A ball launcher's body turns 30° each way on a fixed base, driven by a motor pinion that walks round this fixed gear. Take the tops of the base's four bosses as zero height; they stand on a 90 mm circle and have 2.4 mm pilot holes. A round spigot 43.2 mm across rises through the middle. The steel pinion has 20 teeth of module 1 at 20°, runs 72 mm from the yaw axis and covers heights from -5.5 to +2.5 mm. The stalled motor puts 42 N on a tooth. Keep within 80 mm radius, above -7 mm and, with any screw heads, below +6 mm. Felt dust and damp get in, and nobody will grease it. We need 10,000 a year.

The centre distance and pinion fix 144 - 20 = 124 teeth. Acetal runs dry against steel, and moulding gives all the teeth at once. I keep the full ring although only a sixth of it is used, because an even ring shrinks evenly and stays round.

The teeth are 7.5 mm wide, within the pinion's 8 mm. At 42 N the root of a full tooth would see about 42/(7.5 × 1 × 0.45) = 12.4 MPa. Each tooth is thinned by 0.3 mm so that shrinkage and damp cannot jam the mesh. That leaves 2.06 mm of a 2.36 mm root, so the stress is about 12.4 × (2.36/2.06)² = 16 MPa, which is still low for acetal.

A solid disc would sink and warp, so the underside is hollowed to a 2.5 mm web with a rim just under 3 mm thick below the teeth. The web rests on the bosses, with four 3.4 mm screw holes. The 43.4 mm centre hole locates on the spigot. Four 20 mm holes pierce the web between the screws.

CAD program (CadQuery, mm):

```python
"""Yaw gear. The tops of the base's bosses, the brief's zero height, lie at z = 16."""

import math
import cadquery as cq

SCREW_HOLE = 3.4
BASE_WALL = 2.5
YAW_BEARING = (40, 52, 7)  # 6808
YAW_TEETH = 124
YAW_MOTOR_ANGLE = 233
GEAR_TOP = 18.5
GEAR_BOLTS = 90
sin, cos = (lambda a, f=f: f(math.radians(a)) for f in (math.sin, math.cos))


def polar(r, angle):
    return r * cos(angle), r * sin(angle)


def gear_teeth(teeth, numbers, first=0.0, backlash=0.12, module=1):
    """Involute flanks at 20 degrees: for each tooth, the points of its two flanks from root to tip and back."""
    pitch = module * teeth / 2
    base, root, tip = pitch * cos(20), pitch - 1.25 * module, pitch + module
    roll = lambda r: math.tan(a := math.acos(min(base / r, 1))) - a
    half = lambda r: math.degrees((math.pi / 2 - backlash / module) / teeth + roll(pitch) - roll(r))
    return [[[polar(r, first + 360 * k / teeth + side * half(r)) for r in (root, pitch, tip)[::-side]] for side in (-1, 1)] for k in numbers]


def toothed(plane, flanks):
    outline = plane.moveTo(*flanks[0][0][0])
    for k, (rise, fall) in enumerate(flanks):
        if k:
            outline = outline.lineTo(*rise[0])
        outline = outline.threePointArc(*rise[1:]).lineTo(*fall[0]).threePointArc(*fall[1:])
    return outline.close()


bottom = cq.Workplane("XY", origin=(0, 0, GEAR_TOP - 7.5))
teeth = gear_teeth(YAW_TEETH, range(YAW_TEETH), YAW_MOTOR_ANGLE + 180 / YAW_TEETH, 0.3)
recess = bottom.circle((YAW_TEETH - 8) / 2).extrude(7.5 - BASE_WALL, taper=2)

result = (
    toothed(bottom, teeth)
    .extrude(7.5)
    .cut(recess)
    .faces(">Z")
    .workplane(origin=(0, 0, GEAR_TOP))
    .hole(YAW_BEARING[0] + 3.4)
    .polarArray(GEAR_BOLTS / 2, 0, 360, 4)
    .hole(SCREW_HOLE)
    .polarArray((GEAR_BOLTS - 10) / 2, 45, 360, 4)
    .hole(20)
)
```
